Needed: the small gear that turns a truck's drive wheel for steering, 90 a year.

It meshes with a toothed disc of 88 teeth, module 3, 20° pressure angle and 24 mm thickness, at a centre distance of 165 mm. The steering gear motor's shaft points down. It is 20 mm in diameter, has a 6 mm key to DIN 6885, and is 25.7 mm long below its shoulder. An M8 screw with a 24 mm washer closes its end. The disc's upper face lies 1 mm below that shoulder.

At peak the wheel takes 420 Nm of steering torque, in both directions and often from standstill. It steers at up to 60° a second. The mesh is greased and guarded, in a store at 2 to 5 °C. Backlash at the wheel should stay under 0.25°.

The centre distance settles the teeth: 165 = 3 × (88 + z) / 2 gives z = 22, a ratio of 4.

At peak the tooth force is 420 Nm / 0.132 m = 3.2 kN. Over 24 mm of face, with module 3 and a form factor of 0.33, that bends a tooth with roughly 135 MPa. The small gear meets each load four times as often as the disc, and reverses under it, so I use 16MnCr5, hobbed and case hardened for a hard flank on a tough core. The bore is ground after hardening.

The length is 26 mm. That covers the disc with 1 mm to spare on each side, and stands 0.3 mm past the shaft's end, so the washer clamps the gear against the shoulder.

Teeth are cut 0.2 mm thin. With the same on the disc, backlash is 0.4 mm at 132 mm radius, or 0.17°. Between keyway and tooth root 16 mm of steel remain.

The model, in FreeCAD:

```python
"""Steering pinion."""

import math
import FreeCAD as App
import Part
from FreeCAD import Vector

MODULE = 3
PINION_TEETH = 22
BACKLASH = 0.2
DISC_T = 24
X, Y, Z = Vector(1, 0, 0), Vector(0, 1, 0), Vector(0, 0, 1)


def seat(diameter, start, end, lead=0.5):
    """A bore along z with a lead-in at both ends."""
    r = diameter / 2
    profile = [(0, start), (r + lead, start), (r, start + lead), (r, end - lead), (r + lead, end), (0, end), (0, start)]
    face = Part.Face(Part.makePolygon([Vector(x, 0, z) for x, z in profile]))
    return face.revolve(Vector(0, 0, 0), Z, 360)


def teeth(count):
    """Involute teeth of 20 degrees, with a tooth on +x."""
    pitch = MODULE * count / 2
    base, tip, root = pitch * math.cos(math.radians(20)), pitch + MODULE, pitch - 1.25 * MODULE
    unwound = lambda r: math.tan(math.acos(base / r)) - math.acos(base / r) if r > base else 0
    half = lambda r: (math.pi * MODULE - 2 * BACKLASH) / (4 * pitch) + unwound(pitch) - unwound(r)
    point = lambda r, a: Vector(r * math.cos(a), r * math.sin(a), 0)
    start, step = max(base, root), 2 * math.pi / count
    edges = []
    for k in range(count):
        a = k * step
        low = [point(r, a - half(r)) for r in (start, pitch, tip)]
        high = [point(r, a + half(r)) for r in (tip, pitch, start)]
        low_root, high_root = point(root, a - half(start)), point(root, a + half(start))
        next_root = point(root, a + step - half(start))
        if start > root:
            edges.append(Part.LineSegment(low_root, low[0]).toShape())
        edges.append(Part.Arc(*low).toShape())
        edges.append(Part.LineSegment(low[-1], high[0]).toShape())
        edges.append(Part.Arc(*high).toShape())
        if start > root:
            edges.append(Part.LineSegment(high[-1], high_root).toShape())
        edges.append(Part.LineSegment(high_root, next_root).toShape())
    wheel = Part.Face(Part.Wire(edges))
    return wheel


PINION_H, PINION_BORE, KEY_W, KEY_TOP = DISC_T + 2, 20, 6, 12.8  # DIN 6885 keyway for a shaft of 20

pinion = teeth(PINION_TEETH).extrude(Z * PINION_H)
pinion = pinion.cut(seat(PINION_BORE, 0, PINION_H))
pinion = pinion.cut(Part.makeBox(KEY_TOP, KEY_W, PINION_H, Vector(0, -KEY_W / 2, 0)))

result = pinion
Part.show(result)
```
